This axle carries and drives one rear wheel of a rink robot. Four are needed a year. Measure z outward from the inner end of the wheel's boss, in mm.

- Wheel: boss 24 long, 8 bore, driven by a 3 mm cross pin at z 2.3 and kept on by an M4 screw and washer at the end.
- Two bearings, 8 bore and 7 wide: the outer from z -19 to -26, the inner from -30.5 to -37.5. Spacers 4.5 long and 11 across follow each.
- An M8 lock nut, 9.2 high, clamps the stack from z -42.
- Motor coupling: 6 bore, from z -53 to -60, with an M4 set screw at -56.5.

A knock can push the tyre up with 100 N at z 13.5, and the motor gives 1.3 N m at its peak. Meltwater reaches it all the time.

Four axles a year, always wet, mean stainless bar on the lathe; 303 cuts cleanly. The whole axle is 84 long.

An 11 mm collar fills z 0 to -19. The wheel bears on one end and the outer bearing's inner ring on the other, so the nut clamps only metal. The M8 thread starts at z -40, under the last spacer, and runs to -52, just past the nut. Inboard of it the shaft drops to 6 mm for the coupling, with a flat 0.5 deep for the set screw.

The tyre's 100 N acts 36 mm from the outer bearing's middle: 3.6 N m, or 72 MPa in 8 mm of steel. The motor's peak twists the 6 mm tail to about 31 MPa. Both are low for this steel. The outer end is tapped M4, 9 deep, which stops well short of the pin's cross hole.

CAD program (FreeCAD, mm):

```python
"""Rear axle."""

import FreeCAD as App
import Part
from FreeCAD import Vector

EDGE = 0.4
BOSS_L = 24
AXLE_D = 8
HUB_TAP = 9
DRIVE_PIN, DRIVE_PIN_AT = (3, 16), 2.3  # ISO 8752, in a drilled hole
BEARING_W = 7
BEARING_FLANGE = (25, 1.5)
BEARING_FLOAT = 0.5  # the inner bearing's flange stands this far off the bearing block, of which the two bearings' widths may take 0.24
BLOCK_T = 15
SPACER_D, REAR_COLLAR_L = 11, 19  # the axle nut clamps the inner rings against the axle's own collar
BEARING_SPAN = BLOCK_T + 2 * BEARING_FLANGE[1]
SPACER_L = BEARING_SPAN - 2 * BEARING_W + BEARING_FLOAT
AXLE_THREAD, THREAD_LEAD, AXLE_TAIL_D, AXLE_TAIL_L, AXLE_FLAT, AXLE_FLAT_L = 12, 1, 6, 8, 0.5, 7
REAR_NUT_AT = REAR_COLLAR_L + 2 * (BEARING_W + SPACER_L)
AXLE_PAST_NUT = 10  # from the nut's seat to the thread's end
AHEAD = Vector(1, 0, 0)


def edges_at(shape, z):
    """The edges centred at a height."""
    return [e for e in shape.Edges if abs(e.CenterOfMass.z - z) < 1e-4]


AXLE_FIT, TAIL_FIT = AXLE_D - 0.01, AXLE_TAIL_D - 0.02
collar = REAR_COLLAR_L
nut_at = REAR_NUT_AT
driven = True

end = -nut_at - AXLE_PAST_NUT
axle = Part.makeCylinder(AXLE_FIT / 2, BOSS_L - end - AXLE_THREAD, Vector(0, 0, end + AXLE_THREAD))
axle = axle.fuse(Part.makeCylinder(SPACER_D / 2, collar, Vector(0, 0, -collar)))
axle = axle.fuse(Part.makeCylinder(AXLE_D / 2, AXLE_THREAD, Vector(0, 0, end)))  # M8
axle = axle.removeSplitter()
axle = axle.makeChamfer(THREAD_LEAD, edges_at(axle, end))
axle = axle.makeChamfer(EDGE, edges_at(axle, BOSS_L))
axle = axle.cut(Part.makeCylinder(4 / 2, HUB_TAP, Vector(0, 0, BOSS_L - HUB_TAP)))  # M4, for the screw that keeps the wheel on
axle = axle.cut(Part.makeCylinder(3.3 / 2, HUB_TAP + 2, Vector(0, 0, BOSS_L - HUB_TAP - 2)))
if driven:
    tail_end = end - AXLE_TAIL_L
    axle = axle.fuse(Part.makeCylinder(TAIL_FIT / 2, AXLE_TAIL_L, Vector(0, 0, tail_end))).removeSplitter()
    axle = axle.makeChamfer(EDGE, edges_at(axle, tail_end))
    flat = Part.makeBox(
        AXLE_TAIL_D,
        AXLE_TAIL_D,
        AXLE_TAIL_L,
        Vector(AXLE_TAIL_D / 2 - AXLE_FLAT, -AXLE_TAIL_D / 2, tail_end + AXLE_FLAT_L - AXLE_TAIL_L),
    )
    axle = axle.cut(flat)  # flat for the coupling's screw
axle = axle.cut(Part.makeCylinder(DRIVE_PIN[0] / 2, SPACER_D, Vector(-SPACER_D / 2, 0, DRIVE_PIN_AT), AHEAD))

result = axle
Part.show(result)
```
